This plate runs along the gantry's bridge and guides the lifting column. Datum: x along the bridge from the column's axis, z from the bridge's middle.

Behind: four guide blocks at x ±135, z -98 and 120 (M5, 36 x 32); belt arm, M6 at x 0 and ±36, z 162; switch flag, M6 at x 30, z ±18; switch, M4 at x -15 ±10, z -21.

In front: four blocks at x ±67.5, z 67 and 327 (M5, 32 x 36); lift drive, M10 at x -136 and -238, z 164 and 260; stops, M8 at x -17, z 57 ±15 and 337 ±15; switches, M4 at x 25, z -41 ±10, 45 ±10, 104 ±10 and 344 ±10.

On top, at z 363, a chain shelf, M6 at x 0 and ±65, in the middle of the plate's thickness. Buffers strike at x -298 and 180, z 13. A 208 mm swivel, axis 75 in front, rises to z -70.

It carries 118 kg, with 3.3 kN lift peaks. Twelve a year.

Everything bolts to one plate, so its hole patterns set the two sets of guides square to each other, to within the screws' play. It is 6061 plate, 38.1 thick: about 16.5 kg before drilling, where steel would be 48, and the carriage drive has to move it.

The thickness lets screws come from either side. The blocks behind are screwed from the front, those in front from the back. Counterbores 23.2 deep leave 14.9 mm under the M5 x 20 heads, so 5.1 mm enters the blocks.

The outline follows the neighbours: a nose to x -255 under the lift drive, a neck 190 wide up to the shelf, and a tongue 60 high out to the front buffer. Below, an arch 164 wide at its top, 4 mm above the raised swivel, lets that pass. The blank is plasma-cut 3 mm oversize, then milled and drilled from both faces, and stood up to drill and tap the top edge for the shelf.

CAD program (CadQuery, mm):

```python
"""Carriage plate. Its y is the height above the floor, with the bridge's middle at 2592.775; its z runs from the back face (0) to the front (38.1)."""

import math
import cadquery as cq


def pair(half, middle=0):
    return [middle - half, middle + half]


def row(count, pitch, middle=0):
    return [middle + (k - (count - 1) / 2) * pitch for k in range(count)]


def grid(xs, ys):
    return [(x, y) for x in xs for y in ys]


T2 = 1.9
T5 = 4.76
T10 = 9.53
T19 = 19.05
T38 = 38.1
PITCH = {4: 0.7, 5: 0.8, 6: 1, 8: 1.25, 10: 1.5, 12: 1.75, 16: 2}
CORE = {4: 3.3, 5: 4.2, 6: 5, 8: 6.8, 10: 8.5, 12: 10.2, 16: 14}
CLEAR = {4: 4.5, 5: 5.5, 6: 6.6, 8: 9, 10: 11, 12: 13.5, 16: 18}
CAP_HEAD = {4: (7, 3), 5: (8.5, 4), 6: (10, 5), 8: (13, 6), 10: (16, 8), 12: (18, 10), 16: (24, 14)}  # ISO 4762: across, key
TUBE = 203.2
RUNWAY_Z = 2200
RUNWAY_TOP = RUNWAY_Z + TUBE
SEAT_T = 9.525
GUIDE_25 = 36
BLOCK_20_SCREWS = grid(pair(18), pair(16))
X_SEAT_TOP = RUNWAY_TOP + SEAT_T
BUFFER_L = 20
OVERRUN = 20
Z_SLOW = (110, 240)  # upward, where the weight helps the brake, and downward
SWITCH_SCREWS = grid(pair(10), [0])
SWITCH_SPOT = 12
SKIM = 2
BRIDGE_H = 254
FOOT_Z = X_SEAT_TOP + GUIDE_25 - SKIM
BRIDGE_Z = FOOT_Z + T19
BRIDGE_MID = BRIDGE_Z + BRIDGE_H / 2
BRIDGE_TOP = BRIDGE_Z + BRIDGE_H
COLUMN_Y = 940
Y_RAILS = (-98, 120)
Y_BLOCK_AT = 135
CARRIAGE_HALF = 180
CARRIAGE_TONGUE = 298
Y_STOP_Z = 13
Y_ZONE_SWITCH = (-15, -21)
FLAG_AT = 30
FLAG_SCREWS = grid([0], pair(18))
PULLEY_W = 40
PULLEY_Z = BRIDGE_TOP + 15
BELT_Z = PULLEY_Z + PULLEY_W / 2
PILLAR_L = 70
COVER_TOP = BRIDGE_TOP + PILLAR_L + T2
CELL = 45
COLUMN_Z = 2580
COLUMN_L = 1920
Z_RANGE = (-1500, 0)
Z_RAIL_AT, Z_BLOCKS, Z_DRIVE_Z = 1.5 * CELL, (2660, 2920), 2805
Z_PINION_Y = COLUMN_Y - 2 * CELL - 1
Z_BEARINGS = (29, 76)
HOUSING_Y = Z_PINION_Y - Z_BEARINGS[0]
HOUSING_SCREWS = grid(pair(48), [16, 118])
Z_STOP = (54, 60, 28)
Z_STOP_LANE = -17
Z_STOP_SCREWS = grid([0], pair(15))
Z_STOP_FACES = [(COLUMN_Z + Z_RANGE[1] + OVERRUN + BUFFER_L, -1), (COLUMN_Z + COLUMN_L + Z_RANGE[0] - OVERRUN - BUFFER_L, 1)]  # for the column's foot and its cap
Z_LIMITS = ((2650, 1), (2685, -1))
Z_SWITCH_LANE = 25
Z_SPOTS = sorted(z - out * ahead for (z, out), slow in zip(Z_LIMITS, Z_SLOW) for ahead in (0, slow))
Z_SWITCHES = [(z + lead * SWITCH_SPOT, lead) for z, lead in zip(Z_SPOTS, (1, -1, 1, 1))]  # a switch's middle, and the way that its lead leaves
ARM_SCREWS = grid(row(3, 36), [0])
CHAIN_H = 44
LINK = {"X": 80, "Y": 62, "Z": 62}
BEND_LINKS = {"X": 3, "Y": 5, "Z": 8}  # links in the half turn
CHAIN_R = {axis: pitch / 2 / math.sin(math.pi / 2 / BEND_LINKS[axis]) for axis, pitch in LINK.items()}
SADDLE = (127, 76.2, 50)
SHELF_T, SHELF_TOP = T10, COVER_TOP + 2 * CHAIN_R["Y"] + CHAIN_H + T5 - SADDLE[1]
CARRIAGE_TOP = SHELF_TOP - SHELF_T
SHELF_SCREWS = row(3, 65)
LIFT = 100
FLOAT_Z = COLUMN_Z - T19 - LIFT - T38

FRONT = cq.Workplane("front", origin=(0, 0, T38))
BACK = cq.Workplane("back")
TOP = cq.Workplane("top", origin=(0, CARRIAGE_TOP, T38 / 2))


def from_behind(points):
    """The points as the back's workplane has them, with x the other way."""
    return [(-x, y) for x, y in points]


def blind_tap(body, face, m, depth, points):
    return body.copyWorkplane(face).pushPoints(points).cboreHole(CORE[m], m, depth, depth + 3 * PITCH[m])


def counterbore(body, face, m, sink, points):
    return body.copyWorkplane(face).pushPoints(points).cboreHole(CLEAR[m], CAP_HEAD[m][0] + 1, sink)


Y_BLOCK_PLACES, Z_BLOCK_PLACES = grid(pair(Y_BLOCK_AT), [BRIDGE_MID + z for z in Y_RAILS]), grid(pair(Z_RAIL_AT), Z_BLOCKS)
Y_BLOCK_HOLES = [(x + u, y + v) for x, y in Y_BLOCK_PLACES for u, v in BLOCK_20_SCREWS]
Z_BLOCK_HOLES = [(x + v, y + u) for x, y in Z_BLOCK_PLACES for u, v in BLOCK_20_SCREWS]
BLOCK_SINK, HOUSING_SINK = 23.2, 16  # M5 x 20 then enters 5.1 of the blocks' 6
HOUSING_HOLES = [(HOUSING_Y - along - COLUMN_Y, Z_DRIVE_Z + z) for z, along in HOUSING_SCREWS]
ARM_HOLES, FLAG_HOLES = [(x, BELT_Z) for x, _ in ARM_SCREWS], [(FLAG_AT, BRIDGE_MID + y) for _, y in FLAG_SCREWS]
Z_STOP_PLACES = [(face - out * Z_STOP[1] / 2, out) for face, out in Z_STOP_FACES]

low, (waist, shoulder), nose, neck = BRIDGE_Z + 5, pair(65, Z_DRIVE_Z), -255, 95
tongue = [(x, z) for z, order in zip(pair(-30, BRIDGE_MID + Y_STOP_Z), (1, -1)) for x in (-CARRIAGE_HALF, -CARRIAGE_TONGUE)[::order]]  # meets the front buffer
arch = [(-112, low), (-82, FLOAT_Z + LIFT + 4), (82, FLOAT_Z + LIFT + 4), (112, low)]  # for the swivel, with the crash slide pushed in
outline = [(-CARRIAGE_HALF, low), *arch, (CARRIAGE_HALF, low), (CARRIAGE_HALF, waist), (neck, shoulder), (neck, CARRIAGE_TOP), (-neck, CARRIAGE_TOP),
           (-neck, shoulder), (nose, shoulder), (nose, waist), (-CARRIAGE_HALF, waist), *tongue]

p = cq.Workplane("XY").polyline(outline).close().extrude(T38).edges("|Z").fillet(12)
p = counterbore(p, FRONT, 5, BLOCK_SINK, Y_BLOCK_HOLES)
p = counterbore(p, BACK, 5, BLOCK_SINK, from_behind(Z_BLOCK_HOLES))
p = counterbore(p, FRONT, 6, T38 - T19, ARM_HOLES + FLAG_HOLES)
p = counterbore(p, BACK, 10, HOUSING_SINK, from_behind(HOUSING_HOLES))
p = blind_tap(p, FRONT, 8, 18, [(Z_STOP_LANE, z + along) for z, _ in Z_STOP_PLACES for _, along in Z_STOP_SCREWS])
p = blind_tap(p, FRONT, 4, 10, [(Z_SWITCH_LANE, z + along) for z, _ in Z_SWITCHES for along, _ in SWITCH_SCREWS])
p = blind_tap(p, BACK, 4, 10, from_behind([(Y_ZONE_SWITCH[0] + along, BRIDGE_MID + Y_ZONE_SWITCH[1]) for along, _ in SWITCH_SCREWS]))
p = blind_tap(p, TOP, 6, 16, [(x, 0) for x in SHELF_SCREWS])

result = p
```
